- Last piece of a robot's wrist: tools are screwed to it.
- Datum: face of the reducer's output hub. The tool's seating face is 12 mm ahead of it.
- Hub: recess 68 across and 3.5 deep, and twelve M4 threads, 10 deep, on a 78 circle, first at 15°.
- Tool pattern to ISO 9409-1-80-6-M8: six M8 on an 80 circle from 0°, an 8 mm pin on the same circle at 90°, and a 50 mm pilot. The tool's spigot is 4 long.
- A cable tube, 25.04 outside and 21 inside, comes from behind and ends 4 ahead of the datum. It must turn with the tool.
- Payload 20 kg, centre of mass 100 mm ahead; twist up to 50 N m.
- Tools are changed often, amid spatter. 48 a year.

The two screw circles are almost the same size, 78 and 80 mm, so their holes have to share one ring. Turned 15° apart they stand about 10 mm from centre to centre. Between an M8 thread and the sunk head of an M4 screw 2.6 mm of metal is left. That thin wall, and threads that are used often, speak for 42CrMo4 rather than aluminium.

The flange is turned to 100 mm across and 12 mm thick, so the M8 threads run 12 mm deep. A spigot 3 mm long centres it in the hub. On the tool side the 50 mm pilot is 6 mm deep, which clears the tool's spigot.

The cable tube presses into a 25 mm bore over 7 mm of length and stops at a 21 mm step that matches its inside, so wires meet no edge. Twelve M4 screws at 39 mm radius share 50 N m as 107 N each. Blackening protects the surface and hardly changes the fits.

The part in CadQuery (millimetres):

```python
"""Tool flange."""

import cadquery as cq

M4_HOLE, M4_SINK = 4.5, 7.5
PLAY = 0.04
LEAD_IN = 0.5
WRIST = 100
SW6_RECESS = 68
SW6_HUB_CIRCLE, SW6_HUB_COUNT, SW6_HUB_START = 78, 12, 15
J6_X = 88
WRIST_SEAL = (25, 32, 4)
J6_TUBE_BORE = 21
TOOL_CIRCLE, TOOL_COUNT, TOOL_HOLE, TOOL_PILOT = 80, 6, 8, 50  # ISO 9409-1-80-6-M8

TOP = WRIST - J6_X
BOTTOM = -3
GRIP = 7.5

spigot = (SW6_RECESS - PLAY) / 2
rim = 100 / 2
seal = WRIST_SEAL[0] / 2
tube = J6_TUBE_BORE / 2
pilot = TOOL_PILOT / 2

# (radius, z) points; every free edge gets a lead-in
TOOL_FLANGE = [
    # outside, upwards
    (spigot - LEAD_IN, BOTTOM),
    (spigot, BOTTOM + LEAD_IN),
    (spigot, 0),
    (rim - LEAD_IN, 0),
    (rim, LEAD_IN),
    (rim, TOP - LEAD_IN),
    (rim - LEAD_IN, TOP),
    # inside, downwards
    (pilot + LEAD_IN, TOP),
    (pilot, TOP - LEAD_IN),
    (pilot, 6),
    (tube + LEAD_IN, 6),
    (tube, 6 - LEAD_IN),
    (tube, 4 + LEAD_IN),
    (tube + LEAD_IN, 4),
    (seal, 4),
    (seal, BOTTOM + LEAD_IN),
    (seal + LEAD_IN, BOTTOM),
]

flange = (
    cq.Workplane("XZ")
    .polyline(TOOL_FLANGE)
    .close()
    .revolve(360, (0, 0, 0), (0, 1, 0))
)

# Counterbored hub screws, tool screws and the tool pin
flange = (
    flange.copyWorkplane(cq.Workplane("XY", origin=(0, 0, TOP)))
    .polarArray(SW6_HUB_CIRCLE / 2, SW6_HUB_START, 360, SW6_HUB_COUNT)
    .cboreHole(M4_HOLE, M4_SINK, TOP - GRIP)
    .polarArray(TOOL_CIRCLE / 2, 0, 360, TOOL_COUNT)
    .hole(TOOL_HOLE)
    .pushPoints([(0, TOOL_CIRCLE / 2)])
    .hole(TOOL_HOLE)
)

result = flange
```
